After a motor's stator has been wound, the open mouth of each slot has to be shut so that no wire can reach the rotor. There are twelve slots a motor, 120,000 a year.

- Teeth stand 30° apart round the shaft axis. Behind each slot mouth lie two flat shoe faces, 38.3 mm from the axis, each square to its own tooth.
- The mouth between the shoes is 3.2 mm wide.
- A slot liner 0.25 mm thick covers the shoe faces from 5 to 8.4 mm off each tooth's centre line. It is 54 mm long and stands 3 mm past the stack at both ends.
- The wires begin 40 mm from the axis.
- At both ends of the stack a plastic cap on each tooth holds the end turns with a flange. The flange starts 3.2 mm past the stack and 38.9 mm from the axis, and reaches 8.8 mm to either side of the tooth's centre line.
- The part goes in from the stack's end, past finished coils, before the stator is varnished.
- It insulates a 310 V winding from earthed steel at up to 155 °C.

Between the liner at 38.55 mm and the wires at 40 mm there is 1.45 mm of height, but on its way in the strip must also pass inside the caps' flanges at 38.9 mm. That leaves 0.35 mm, so it has to be a thin film: 0.25 mm passes with 0.1 mm to spare. I use PET, as a class F polyester laminate 0.25 mm thick, cut and creased once along its middle. The crease follows the 30° between the two shoe faces and stiffens the strip as it is pushed in.

Measured along the film it is 9 mm wide. Each half starts 5.8 mm off the tooth's centre line and so lies on 2.6 mm of the liner's lip. That closes the path from wire to steel and bridges the mouth. The edges stay about 0.6 mm off the liner's side walls, so the strip slides without jamming.

It is 54 mm long, like the liner, so the insulation runs 3 mm past the steel at both ends. The varnish then fixes it.

The model, in build123d:

```python
"""Slot wedge."""

from math import radians, tan
from build123d import *

SLOTS = 12
SHEET_T = 0.5
SHEETS = 96
STACK_L = SHEETS * SHEET_T
SHOE_X = 38.3
LINER_T = 0.25
LINER_BEND = 0.4
CUFF = 3
WEDGE_W = 9


def wedge_line(inset):
    """The wedge lies on the liner's two lips."""
    x = SHOE_X + LINER_T + inset
    ridge, edge = x * tan(radians(180 / SLOTS)), (SHOE_X + LINER_T) * tan(radians(180 / SLOTS)) - WEDGE_W / 2
    return [(x, edge), (x, ridge), tuple(Vector(x, -edge).rotate(Axis.Z, 360 / SLOTS))[:2]]


outer = wedge_line(LINER_T)
inner = wedge_line(0)

with BuildPart() as part:
    with BuildSketch():
        with BuildLine():
            FilletPolyline(*outer, radius=LINER_BEND + LINER_T)
            FilletPolyline(*inner, radius=LINER_BEND)
            Line(outer[0], inner[0])
            Line(outer[-1], inner[-1])
        make_face()
    extrude(amount=STACK_L + 2 * CUFF, dir=(0, 0, 1))

result = part.part
```
